Inside a camera robot's pedestal, the electrical units need one carrier that can be fitted out on the bench and then fixed to the 6 mm steel floor. Origin: centre of the floor's top face.

The floor has M6 threads at (±100, ±156). Each unit has 2 mm ears for M4 screws, put in from above:
- control box, 4 kg: (−23, ±90), (173, ±90)
- light supply: (−163, 95), (−37, 95)
- light controller: (−150, 30), (−50, 30)
- receiver: (−153, −35), (−47, −35)
- mains terminals: (−128, −105), (−52, −105)
- cord clamp: (−177, −122), (−177, −98)

Together they weigh about 4.5 kg; allow 3 g for thresholds and van floors. A battery stands on the floor from y = 180, and an earth terminal is at (−215, −70). Nobody can reach underneath once it is in. Dry, indoors, 300 a year.

Units that are screwed from above, with no access below, need captive threads and room beneath for them. I fold a wide hat from 2 mm S235: a top 290 mm wide and 380 long, 16 mm above the floor, with a 22 mm wing on each long side. The 14 mm underneath clears nuts and screw ends.

Fourteen 5.4 mm holes take M4 self-clinching nuts. They are drilled after folding, so that their places don't depend on the bends. Four 6.6 mm holes in the wings meet the floor's threads, and an M6 button head clears the bend there. The wings end at y = ±167, 13 mm short of the battery.

At 3 g the units press with about 132 N. Taken in the middle of a 286 mm span, that is 9,400 N mm over 380 × 2²/6 mm³, or 37 MPa. The tray is zinc plated.

CAD program (build123d, mm):

```python
"""Tray."""

from collections import namedtuple
from build123d import *

CLEAR = {2.5: 2.9, 3: 3.4, 4: 4.5, 5: 5.5, 6: 6.6, 8: 9}
SHEET = 2
BEND_R = 2
TRAY_L, TRAY_W, TRAY_H, TRAY_WING = 380, 290, 16, 22
CLINCH_HOLE = 5.4  # for an M4 self-clinching nut
TRAY_HAT = TRAY_W - 2 * SHEET, TRAY_H - SHEET, TRAY_WING
TRAY_BOLTS = [(x, y * (TRAY_W / 2 + 11)) for x in (-100, 100) for y in (-1, 1)]
Unit = namedtuple("Unit", "at size holes")  # a boxed unit on the tray: its middle, its case, the screws in its ears
CONTROL = Unit((75, 0), (180, 245, 90), [(x, y) for x in (-98, 98) for y in (-90, 90)])
SUPPLY = Unit((-100, 95), (111, 60, 36), [(-63, 0), (63, 0)])
DIMMER = Unit((-100, 30), (85, 45, 22), [(-50, 0), (50, 0)])
RECEIVER = Unit((-100, -35), (90, 55, 25), [(-53, 0), (53, 0)])
TERMINALS = Unit((-90, -105), (60, 40, 30), [(-38, 0), (38, 0)])
CORD_CLAMP = Unit((-177, -110), (14, 14, 11), [(0, -12), (0, 12)])
UNITS = (CONTROL, SUPPLY, DIMMER, RECEIVER, TERMINALS, CORD_CLAMP)
DOWN = (Align.CENTER, Align.CENTER, Align.MAX)


def drilled(places, d, depth):
    """Holes that go down each place's z."""
    with Locations(*places):
        Cylinder(d / 2, depth, align=DOWN, mode=Mode.SUBTRACT)


def sheet_section(*corners):
    """The section of a bent sheet, from the corners of its two faces; each corner that is bent has its radius third."""
    with BuildSketch() as section:
        Polygon(*[corner[:2] for corner in corners], align=None)
        for x, y, *radius in corners:
            if radius:
                fillet(section.vertices().sort_by_distance((x, y, 0))[0], radius[0])
    return section.sketch


def hat_section(width, deep, wing):
    """A hat that stands on its wings at y = 0, of this inside width and depth."""
    a, b, out = width / 2, width / 2 + SHEET, BEND_R + SHEET
    half = [(b + wing, 0), (b + wing, SHEET), (b, SHEET, BEND_R), (b, deep + SHEET, out), (a, deep, BEND_R), (a, 0, out)]
    left = [(-x, *rest) for x, *rest in half]
    return sheet_section(*half[:4], *left[3::-1], *left[:3:-1], *half[4:])


def tray_threads():
    return [(unit.at[0] + x, unit.at[1] + y) for unit in UNITS for x, y in unit.holes]


with BuildPart() as part:
    extrude(Plane.YZ * hat_section(*TRAY_HAT), TRAY_L / 2, both=True)
    drilled([Pos(x, y, SHEET) for x, y in TRAY_BOLTS], CLEAR[6], SHEET)
    drilled([Pos(x, y, TRAY_H) for x, y in tray_threads()], CLINCH_HOLE, SHEET)

result = part.part
```
